Inside a rotary gas valve, this piece carries CO2 from a fixed pocket to a turning steel face and seals against it. The face has a slot 1.5 mm wide; when the slot passes, gas flows.

With the pocket's mouth as zero, the steel face is 0.8 mm outside it and the floor 3.8 mm inside. The pocket is reamed to 4.2 mm down to 3.3 mm deep. Gas enters through the floor at 58 bar, with 80 bar on proof. A 2.5 x 1 mm EPDM O-ring is available to seal the pocket.

The face turns at up to 450 rpm, and the contact is 3.5 mm from its axis. Friction has to be low, as the car's wheels drive it. It must stay tight as it wears. We need three a year.

Low friction under high pressure points to PTFE, but PTFE creeps. I therefore let the seat float as a piston: the gas behind it presses it onto the steel, and it follows as it wears. The force is (4.2² - 1.5²) x π/4 x 5.8 = 70 N, so friction at 0.1 costs 70 x 0.1 x 3.5 = 25 N mm.

It is turned from rod, 4.15 mm across for a sliding fit and 4.3 mm long, which leaves 0.3 mm behind it. The bore is 1.5 mm, to match the slot.

The rear 1.3 mm is a spigot of 2.6 mm for the O-ring. The ring has 0.8 mm of room for its 1 mm cord, so it is squeezed radially and seals wherever the seat stands.

A 0.2 mm chamfer round the face doubles as a wear mark: once it is gone, the seat is replaced.

The model, in build123d:

```python
"""Valve seat. A floating piston with its O-ring round a spigot: the gas behind it presses it onto the rotor, and it follows as it creeps and wears.
Z = 0 is the end that runs on the rotor's steel face, 0.8 mm outside the pocket's mouth; Z runs toward the pocket's floor."""

from build123d import *

SEAT_HOLE_D = 4.2
SEAT_PLAY = 0.05
SEAT_L = 4.3
SEAT_SPIGOT = (2.6, 1.3)
SEAT_CHAMFER = 0.2
GAS_D = 1.5


def lathe_section(*points):
    """A half section of (radius, z) corners, ready to revolve about Z."""
    with BuildSketch(Plane.XZ) as section:
        with BuildLine():
            Polyline(*points, close=True)
        make_face()
    return section.sketch


SEAT_SHOULDER = SEAT_L - SEAT_SPIGOT[1]

bore, r, spigot = GAS_D / 2, (SEAT_HOLE_D - SEAT_PLAY) / 2, SEAT_SPIGOT[0] / 2
with BuildPart() as seat:
    revolve(lathe_section((bore, 0), (r - SEAT_CHAMFER, 0), (r, SEAT_CHAMFER), (r, SEAT_SHOULDER), (spigot, SEAT_SHOULDER), (spigot, SEAT_L), (bore, SEAT_L)), Axis.Z)

result = seat.part
```
